This is the core of a splash-proof RC servo, between a top case and a bottom cover. Heights are from the servo's base, x from its middle.

- Outline 40.4 x 20.0, seams at 5.0 and 26.6. Four 2 mm screws pass at x ±17.95, y ±7.75. The upper seam takes a 0.8 mm sealing cord. The top case has two tongues, 5.4 wide at x 0.2, one on each side, that hold it lengthwise.
- x -10.2: output shaft in a 5 x 9 x 2.5 bearing, from 19.75 up. The shaft's gear is 17.0 across, its underside at 26.9. An 11 mm square potentiometer hangs below, its face at 18.25. It is 4.6 thick, has a 5 mm bush on that face, and is held by the 6 mm collars of two 2 mm screws beside it.
- x 0.8: 2 mm gear pin in a 3.5 mm bush. A 15.6 mm wheel turns at 24.2 to 25.0.
- x 9.8: motor, 15.5 across, face at 21.6, with a 5 mm boss 1.4 high and two M1.6 threads at y ±5.5. Its pinion reaches 25.5. Above it, a 1.6 mm pin carries a hollow gear, 8.2 inside, 15.0 outside, open from 25.5 up to 30.6.
- A 2 mm stop pin, 5.6 from the output axis, reaches down to 24.4 and hits with 263 N, 95 degrees either side of -x.
- The lead leaves at the -x end, at the lower seam.

We make 50,000 a year.

One part has to place three axes, the motor and the potentiometer, so I mould it in PA6-GF30. At 50,000 a year the mould pays.

A deck 2.3 mm thick divides it. The motor hangs below in a pocket 6 mm deep. The first wheels turn above, in a well.

The 1.6 mm pin stands directly over the motor's pinion, so a hood bridges the pinion. It is 7.6 mm across, which leaves 0.3 mm inside the hollow gear, and it is open toward the 15.6 mm wheel. The motor's screw heads sit in counterbores beside it, over 1.4 mm of deck.

Two shoulders on the deck cradle the stop pin up to 0.6 mm deep, so that it can't ride off them.

The upper seam has a groove 0.6 deep, which squeezes the cord 25%, and a lip 2.4 high that locates the top case. The lip ends short of the output gear.

The outside narrows downward by 0.5 degrees, 0.19 mm a side at the foot, to leave a two-plate mould.

The part in CadQuery (millimetres):

```python
"""Middle case."""

import math

import cadquery as cq

CASE_L = 40.4
CASE_W = 20.0
CORNER_R = 1.2
LOWER_SEAM = 5.0
UPPER_SEAM = 26.6
SEAM_BREAK = 0.25
INSIDE_R = 0.4
DRAFT = 0.6
SLEEVE_DRAFT = 0.5  # the middle case narrows downward, to leave a two-plate mould
END_SPAN = CASE_L - CASE_W  # between the centres of the rooms' round ends
UPPER_ROOM_R, LOWER_ROOM_R, LIP_PLAY = 8.6, 8.4, 0.05  # rooms at their mouths, and the play of the lips that locate in them
UPPER_LIP_R = UPPER_ROOM_R - LIP_PLAY
UPPER_LIP_H = 2.4
UPPER_LIP_END = -5.5
TONGUE_X = 0.2
TONGUE_W = 5.4
GROOVE_W = 1.05
GROOVE_DEPTH = 0.6
SCREW_X, SCREW_Y = 17.95, 7.75  # case screws
SCREW_HOLE = 2.2
SCREW_PILOT = 1.7
SCREW_WAIST_Z = UPPER_SEAM - 4  # where the two core pins of a screw hole meet
WALL = 1.3
DECK_TOP, DECK_T, WELL_R = 23.9, 2.3, 7.6  # the deck is the floor of a well that holds the first two wheels
DECK_UNDER = DECK_TOP - DECK_T
HOOD_D, HOOD_UNDER, HOOD_WINDOW = 7.6, 27.2, 1.1  # bridge over the motor pinion
WHEEL_ROOM, WHEEL_1_SLIDE = 0.2, 1.3  # wheel 1 is lowered beside the hood and slid under it
POCKET_DEPTH, POCKET_WALL, POCKET_PLAY = 6.0, 1.0, 0.15  # motor pocket
CHEEK_W, CHEEK_H, CHEEK_PITCH = 1.0, 2.8, 7.0  # ribs that clock the potentiometer
STAGE_1 = (0.3, (9, 0.5, 3.55), (50, 0.03, 15.6))
STAGE_2 = (0.3, (11, 0.5, 4.15), (48, 0.03, 15.0))
STAGE_4 = (0.5, (11, 0.3, 6.8), (33, -0.3, 17.0))
BACKLASH = 0.06
OUTPUT_CENTRES, MOTOR_CENTRES = 11.0, 9.0  # from the centre pin
OUTPUT_X = -END_SPAN / 2
CENTRE_X = OUTPUT_X + OUTPUT_CENTRES
MOTOR_X = CENTRE_X + MOTOR_CENTRES
SHORT_PIN_D = 1.6
SHORT_PIN_Z = 28.1
SHORT_PIN_PRESS = 0.015
BUSH_D = 3.5
BUSH_L = 2.0
BUSH_PRESS = 0.03
BUSH_PROUD = 0.25
WHEEL_1_T = 0.8
OUTPUT_T = 5.5
HAT_WEB = 1.8
STUB_PROUD = 0.05
TIER_GAP = 0.5
OUTPUT_Z = 26.9
LOWER_BUSH_Z = DECK_TOP + BUSH_PROUD - BUSH_L
GEAR_1_Z = DECK_TOP + BUSH_PROUD + STUB_PROUD
GEAR_2_Z = GEAR_1_Z + WHEEL_1_T + TIER_GAP
WHEEL_3_Z = OUTPUT_Z + OUTPUT_T + TIER_GAP
HAT_H = WHEEL_3_Z - TIER_GAP - GEAR_2_Z
HOOD_TOP = GEAR_2_Z + HAT_H - HAT_WEB - STUB_PROUD
LOWER_BEARING = (5.0, 9.0, 2.5, 0.5)
LOWER_BEARING_Z, SEAT_FLOOR = 19.75, 1.5
SEAT_PRESS = 0.06
SEAT_LEAD_IN = 0.3
SEAT_SHOULDER = 0.5
SEAT_RELIEF = 0.15
SPIGOT_END = LOWER_BEARING_Z + LOWER_BEARING[2]
STOP_R = 5.6
STOP_PIN_D = 2.02
STOP_ANGLE = 95
STOP_L, STOP_W, STOP_CRADLE = 4.0, 3.4, 0.6  # each stop cradles the pin and takes 263 N at stall
MOTOR_D = 15.5
MOTOR_BOSS_D = 5.0
MOTOR_SCREW_D = 1.6
MOTOR_SCREW_Y = 5.5
MOTOR_SCREW_SEAT = DECK_UNDER + 1.4
MOTOR_SCREW_COUNTERBORE = 3.6
POT_W = 11.0
POT_H = 4.6
POT_BUSH_D = 5.0
POT_Z = LOWER_BEARING_Z - SEAT_FLOOR
POT_SCREW_X = OUTPUT_X + 7.7
POT_SCREW_Y = 3.4
POT_BOSS_D, POT_CLAMP = 4.0, 0.15  # the bosses end short, so that the screws' collars bear on the body
NOTCH_W = 5.4
NOTCH_H = 2.3
SCREWS = [(sx * SCREW_X, sy * SCREW_Y) for sx in (-1, 1) for sy in (-1, 1)]
POT_SCREWS = [(POT_SCREW_X, side * POT_SCREW_Y) for side in (-1, 1)]
MOTOR_SCREWS = [(MOTOR_X, side * MOTOR_SCREW_Y) for side in (-1, 1)]


def level(z, x=0.0):
    return cq.Workplane("XY", origin=(x, 0, z))


def wheel_of(stage):
    return stage[0], *stage[2], 0 if stage == STAGE_4 else BACKLASH


def tip_d(gear):
    return gear[3]


def stadium(r, z):
    """The round-ended outline of the rooms, lips and seal grooves."""
    return level(z).slot2D(END_SPAN + 2 * r, 2 * r)


def room(outline, depth, taper=DRAFT):
    """The drafted hollow of a moulding, from its mouth to a floor with rounded edges."""
    hollow = outline.extrude(depth, taper=taper)
    return hollow.faces(">Z" if depth > 0 else "<Z").edges().fillet(INSIDE_R)


def across(*profile):
    """A profile in (x, z), extruded over the width of the case."""
    return cq.Workplane("XZ").polyline(profile).close().extrude(CASE_W / 2, both=True)


def cone(bottom_r, top_r, height, x, y, z):
    """An upright cone that stands on height z."""
    return cq.Workplane(obj=cq.Solid.makeCone(bottom_r, top_r, height, cq.Vector(x, y, z)))


# Sleeve, closed by the gear deck
case_outline = cq.Sketch().rect(CASE_L, CASE_W).vertices().fillet(CORNER_R)
case = (
    level(UPPER_SEAM)
    .placeSketch(case_outline)
    .extrude(LOWER_SEAM - UPPER_SEAM, taper=SLEEVE_DRAFT)
    .faces("<Z")
    .edges()
    .chamfer(SEAM_BREAK)
)
case = case.cut(room(stadium(LOWER_ROOM_R, LOWER_SEAM), DECK_UNDER - LOWER_SEAM))

# Locating lip: it ends short of the output gear, and is notched for the top case's tongues
lip_top = UPPER_SEAM + UPPER_LIP_H
flare = UPPER_LIP_H * math.tan(math.radians(DRAFT))
notch = TONGUE_W / 2 + LIP_PLAY
lead_in = TONGUE_W / 2 + 0.4
lip = stadium(UPPER_LIP_R, UPPER_SEAM).extrude(UPPER_LIP_H).faces(">Z").edges().chamfer(0.3)
lip = (
    lip.cut(across(
        (TONGUE_X - notch, UPPER_SEAM),
        (TONGUE_X + notch, UPPER_SEAM),
        (TONGUE_X + notch + flare, lip_top),
        (TONGUE_X - notch - flare, lip_top),
    ))
    .cut(across(
        (UPPER_LIP_END - CASE_W, UPPER_SEAM),
        (UPPER_LIP_END, UPPER_SEAM),
        (UPPER_LIP_END + flare, lip_top),
        (UPPER_LIP_END - CASE_W, lip_top),
    ))
    .cut(across(
        (TONGUE_X - lead_in, lip_top),
        (TONGUE_X - lead_in + 0.4, lip_top - 0.4),
        (TONGUE_X + lead_in - 0.4, lip_top - 0.4),
        (TONGUE_X + lead_in, lip_top),
    ))
)
case = case.union(lip)

# Well of the first two wheels, and groove of the upper seam ring
case = case.cut(room(stadium(WELL_R, lip_top), DECK_TOP - lip_top))
groove_r = UPPER_LIP_R + GROOVE_W
case = case.cut(
    stadium(groove_r, UPPER_SEAM)
    .extrude(-GROOVE_DEPTH)
    .cut(stadium(UPPER_LIP_R, UPPER_SEAM).extrude(-GROOVE_DEPTH))
)

# Shoulders that the stop pin meets
pin_r = STOP_PIN_D / 2
stop_h = OUTPUT_Z - TIER_GAP - DECK_TOP
stop_angle = math.radians(180 - STOP_ANGLE)
stop_x, stop_y = math.cos(stop_angle), math.sin(stop_angle)
stop_plane = cq.Plane(
    origin=(OUTPUT_X + STOP_R * stop_x, STOP_R * stop_y, DECK_TOP),
    xDir=(stop_x, stop_y, 0),
    normal=(0, 0, 1),
)
stop = (
    cq.Workplane(stop_plane)
    .moveTo(0.3 - pin_r + STOP_W / 2, STOP_CRADLE - pin_r - STOP_L / 2)
    .rect(STOP_W, STOP_L)
    .extrude(stop_h)
    .cut(cq.Workplane(stop_plane).circle(pin_r).extrude(stop_h))
    .intersect(stadium(WELL_R + 0.3, DECK_TOP).extrude(stop_h))
)
case = case.union(stop).union(stop.mirror("XZ"))

# Room for the first two wheels, and the way in of wheel 1
wheel_1_room = tip_d(wheel_of(STAGE_1)) + 2 * WHEEL_ROOM
case = case.cut(
    level(DECK_TOP, CENTRE_X - WHEEL_1_SLIDE / 2)
    .slot2D(WHEEL_1_SLIDE + wheel_1_room, wheel_1_room)
    .extrude(lip_top - DECK_TOP, taper=-DRAFT)
)
case = case.cut(
    level(DECK_TOP, MOTOR_X)
    .circle(tip_d(wheel_of(STAGE_2)) / 2 + WHEEL_ROOM)
    .extrude(lip_top - DECK_TOP, taper=-DRAFT)
)

# Motor pocket: a half-round wall that runs into the sides
pocket_z = DECK_UNDER - POCKET_DEPTH
pocket_r = MOTOR_D / 2 + POCKET_PLAY
wall_h = POCKET_DEPTH + INSIDE_R
pocket_wall = (
    level(pocket_z, MOTOR_X)
    .circle(pocket_r + POCKET_WALL)
    .extrude(wall_h, taper=-DRAFT)
    .cut(across(
        (MOTOR_X, pocket_z),
        (MOTOR_X + MOTOR_D, pocket_z),
        (MOTOR_X + MOTOR_D, pocket_z + wall_h),
        (MOTOR_X + wall_h * math.tan(math.radians(DRAFT)), pocket_z + wall_h),
    ))
)
case = case.union(pocket_wall)
case = case.cut(level(pocket_z, MOTOR_X).circle(pocket_r).extrude(POCKET_DEPTH, taper=DRAFT))
case = case.cut(cone(MOTOR_D / 2 + 0.4, MOTOR_D / 2 + 0.1, 0.4, MOTOR_X, 0, pocket_z))

# Hood over the motor pinion: open toward gear 1, with the short pin's socket on top
window_y = math.sqrt((HOOD_D / 2) ** 2 - HOOD_WINDOW**2)
case = case.union(
    level(DECK_TOP, MOTOR_X)
    .moveTo(-HOOD_WINDOW, -window_y)
    .threePointArc((HOOD_D / 2, 0), (-HOOD_WINDOW, window_y))
    .close()
    .extrude(HOOD_TOP - 1.5 - DECK_TOP, taper=DRAFT)
)
case = case.cut(level(DECK_UNDER, MOTOR_X).circle(MOTOR_BOSS_D / 2 + 0.02).extrude(HOOD_UNDER - DECK_UNDER))
case = case.cut(cone(MOTOR_BOSS_D / 2 + 0.3, MOTOR_BOSS_D / 2, 0.3, MOTOR_X, 0, DECK_UNDER))
case = case.union(cone(MOTOR_BOSS_D / 2 - 0.2, MOTOR_BOSS_D / 2 - 0.3, HOOD_TOP - HOOD_UNDER, MOTOR_X, 0, HOOD_UNDER))
case = case.cut(level(SHORT_PIN_Z, MOTOR_X).circle((SHORT_PIN_D - SHORT_PIN_PRESS) / 2).extrude(HOOD_TOP - SHORT_PIN_Z))
case = case.cut(cone(SHORT_PIN_D / 2 - 0.1, SHORT_PIN_D / 2 + 0.2, 0.3, MOTOR_X, 0, HOOD_TOP - 0.3))

# Counterbored holes of the motor's screws; the heads' way runs up the sides of the hood
case = case.cut(
    level(DECK_UNDER)
    .pushPoints(MOTOR_SCREWS)
    .circle(MOTOR_SCREW_D / 2 + 0.1)
    .extrude(MOTOR_SCREW_SEAT - DECK_UNDER)
)
case = case.cut(
    level(MOTOR_SCREW_SEAT)
    .pushPoints(MOTOR_SCREWS)
    .circle(MOTOR_SCREW_COUNTERBORE / 2)
    .extrude(HOOD_TOP - MOTOR_SCREW_SEAT, taper=-DRAFT)
)

# Socket of the centre pin's bush
case = case.cut(level(LOWER_BUSH_Z, CENTRE_X).circle((BUSH_D - BUSH_PRESS) / 2).extrude(BUSH_L))
case = case.cut(cone(BUSH_D / 2 - 0.1, BUSH_D / 2 + 0.2, 0.3, CENTRE_X, 0, DECK_TOP - 0.3))

# Boss of the lower bearing, tied to the walls and to the screw bosses; its end is the potentiometer's seat
boss_h = DECK_UNDER - POT_Z
boss = level(POT_Z, OUTPUT_X).circle(LOWER_BEARING[1] / 2 + WALL).extrude(boss_h, taper=-DRAFT)
wall_ties = (
    level(POT_Z, OUTPUT_X)
    .rarray(CHEEK_PITCH, 1, 2, 1)
    .rect(CHEEK_W, 2 * LOWER_ROOM_R)
    .extrude(boss_h, taper=-DRAFT)
)
screw_ties = (
    level(POT_Z, (OUTPUT_X + POT_SCREW_X) / 2)
    .rarray(1, 2 * POT_SCREW_Y, 1, 2)
    .rect(POT_SCREW_X - OUTPUT_X, POT_BOSS_D / 2)
    .extrude(boss_h, taper=-DRAFT)
)
case = case.union(boss.union(wall_ties).union(screw_ties))

# Four cheeks and two screw bosses of the potentiometer
cheek_y = (POT_W + 0.2) / 2
case = case.union(
    level(POT_Z, OUTPUT_X)
    .rarray(CHEEK_PITCH, LOWER_ROOM_R + cheek_y, 2, 2)
    .rect(CHEEK_W, LOWER_ROOM_R - cheek_y)
    .extrude(-CHEEK_H)
)
boss_z = POT_Z - POT_H + POT_CLAMP
case = case.union(
    level(boss_z).pushPoints(POT_SCREWS).circle(POT_BOSS_D / 2).extrude(DECK_UNDER - boss_z, taper=-DRAFT)
)
case = case.cut(level(boss_z).pushPoints(POT_SCREWS).circle(SCREW_PILOT / 2).extrude(DECK_UNDER - boss_z))

# Seat of the lower bearing, relieved under the inner ring, and hole of the potentiometer's bush
seat_r, entry_r, bush_r = (LOWER_BEARING[1] - SEAT_PRESS) / 2, LOWER_BEARING[1] / 2 + 0.2, POT_BUSH_D / 2 + 0.03
relief_r, relief_z = seat_r - SEAT_SHOULDER, LOWER_BEARING_Z - SEAT_RELIEF
seat = (
    cq.Workplane("XZ", origin=(OUTPUT_X, 0, 0))
    .polyline([
        (0, POT_Z),
        (bush_r + 0.3, POT_Z),
        (bush_r, POT_Z + 0.3),
        (bush_r, relief_z),
        (relief_r - SEAT_RELIEF, relief_z),
        (relief_r, LOWER_BEARING_Z),
        (seat_r, LOWER_BEARING_Z),
        (seat_r, SPIGOT_END),
        (entry_r, SPIGOT_END + SEAT_LEAD_IN),
        (entry_r + 0.05, DECK_TOP),
        (0, DECK_TOP),
    ])
    .close()
    .revolve(360, (0, 0, 0), (0, 1, 0))
)
case = case.cut(seat)

# Screw holes and the grommet's notch
waist_r = SCREW_HOLE / 2 - 0.05
for x, y in SCREWS:
    case = case.cut(cone(waist_r, waist_r + 0.04, UPPER_SEAM - SCREW_WAIST_Z, x, y, SCREW_WAIST_Z))
    case = case.cut(cone(waist_r + 0.16, waist_r, SCREW_WAIST_Z - LOWER_SEAM, x, y, LOWER_SEAM))
case = case.cut(level(LOWER_SEAM, -CASE_L / 2).box(CASE_W / 2, NOTCH_W, NOTCH_H, centered=(True, True, False)))

result = case
```
